When a cart is lifted, its sprung wheels must not drop out of their springs. This part stops each wheel's swing arm. There are four a cart, 240 a year.

The arm pivots in a fork of two 5 mm steel plates, 80 mm over their outer faces. Measured from the outer face of the first plate, the arm fills 6 to 33 mm. The wheel hangs 144 mm from the pivot on one side. On the other side the arm's tail rises, and must be caught 32 mm from the pivot. Wheel, drive and spring pull down with 100 N at the axle; allow three times that for a jerk. The tail's angle changes by a degree or so with tolerances. The fork is welded and coated.

The jerk gives 300 x 144 / 32 = 1,350 N on the stop. The arm's middle is 14.5 mm from the near plate's inner face, in a clear span of 70 mm, so the bending moment is 1,350 x 14.5 x 55.5 / 70 = 15.5 N m.

A 10 mm round bar has a section modulus of 98 mm³, which gives 158 MPa. S235 stands that. An 8 mm bar would reach 309 MPa and bend.

Round stock suits the contact: the tail meets it along a line whatever its exact angle, and no edge digs into the arm. The bar is sawn to 80 mm, so it passes through both plates and ends flush with their outer faces, where it can be welded. It needs no other machining.

CAD program (CadQuery, mm):

```python
"""Droop bar."""

import cadquery as cq

FORK_W = 80
DROOP_BAR = 10

result = cq.Workplane("XY").circle(DROOP_BAR / 2).extrude(FORK_W)
```
